At each end of a toy's row of three AA cells, one contact takes the current out to a lead: 0.5 A running and 1 A for a moment at the start. It stands against the bay's end wall. From the foot of that wall, on the cell's axis, the axis is 7.2 mm above the floor. Two facing grooves, 11.4 mm apart at their bottoms and 0.8 mm wide, rise 9 mm; their lips leave 9 mm open. A slot of 3.4 by 0.7 mm goes through the 1.5 mm floor at the wall, and the lead, or a fuse leg of 0.5 mm, is soldered behind the floor 3.3 mm in from the wall. In one place the contact carries a coil spring 5 mm across, of 0.5 mm wire, that presses with 5 N; in the other it meets a cell's 5.1 mm plus button. The same piece serves both places, 200,000 a year.

One stamping has to carry a spring in one place and touch a button in the other. An eyelet drawn up from the sheet does both. It is 4 mm across, which fills the spring's 4 mm bore, and 1 mm high, so its lip can be rolled over the first turn. Bare, it lands inside the 5.1 mm button.

I use brass C260, 0.5 mm thick, because it draws well and takes solder, with nickel on it against tarnish. The plate is 11 mm wide and slides down the grooves with 0.2 mm of play at each edge.

A tag 3.2 mm wide goes through the floor and is bent over behind it at 0.5 mm inside radius. That locks the contact without a further part, and brings a 1 mm hole to where the lead is soldered. The upper corners are rounded to 2 mm.

The model, in CadQuery:

```python
"""End contact."""

import math
import cadquery as cq

CELL_D = 14.3
BAY_FLOOR = -18.5
CELL_Z = BAY_FLOOR - CELL_D / 2 - 0.05
CONTACT_T, CONTACT_W, CONTACT_TAG = 0.5, 11, (3.2, 6.4)  # tag: width, flat length to solder to
TAG_BEND, TAG_R, TAG_HOLE, TAG_HOLE_AT = 1.2, 0.5, 1, (0, -4.7)  # the tag is bent over behind the floor
CELL_SPRING_D, CELL_SPRING_WIRE, EYELET_H = 5, 0.5, 1  # a contact's eyelet carries the spring, or meets the cell's button
EYELET_BORE = CELL_SPRING_D - 2 * CELL_SPRING_WIRE - CONTACT_T

arc, middle = (TAG_R + CONTACT_T / 2) * math.pi / 2, CONTACT_T + TAG_R


def bent(y):
    """The height, on the upright tag, of a place at y on the flat one."""
    return middle - y - TAG_BEND - arc


plate = (
    cq.Workplane("XY")
    .rect(CONTACT_W, CELL_D - 1.5, centered=(True, False))
    .extrude(CONTACT_T)
    .edges("|Z and <Y").fillet(0.6)
    .edges("|Z and >Y").fillet(2)
)

# the solder tag, from the plate's edge round the bend to its tip
back = -TAG_BEND - middle
top = bent(-CONTACT_TAG[1])
tag = (
    cq.Workplane("YZ")
    .moveTo(0, 0)
    .lineTo(-TAG_BEND, 0)
    .tangentArcPoint((back, middle), relative=False)
    .lineTo(back, top)
    .lineTo(back + CONTACT_T, top)
    .lineTo(back + CONTACT_T, middle)
    .tangentArcPoint((-TAG_BEND, CONTACT_T), relative=False)
    .lineTo(0, CONTACT_T)
    .close()
    .extrude(CONTACT_TAG[0] / 2, both=True)
    .edges("|Y and >Z").fillet(0.6)
)
tag_hole = (
    cq.Workplane("XZ")
    .center(TAG_HOLE_AT[0], bent(TAG_HOLE_AT[1]))
    .circle(TAG_HOLE / 2)
    .extrude(-back + 1)
)

# under a spring its lip is rolled over the first turn, which is not drawn
eyelet = cq.Workplane("XY", origin=(0, BAY_FLOOR - CELL_Z, 0))  # on the axis of the cell
rim = eyelet.circle((EYELET_BORE + CONTACT_T) / 2).extrude(CONTACT_T + EYELET_H)
bore = eyelet.circle(EYELET_BORE / 2).extrude(CONTACT_T + EYELET_H)

result = plate.union(tag.cut(tag_hole)).union(rim).cut(bore)
```
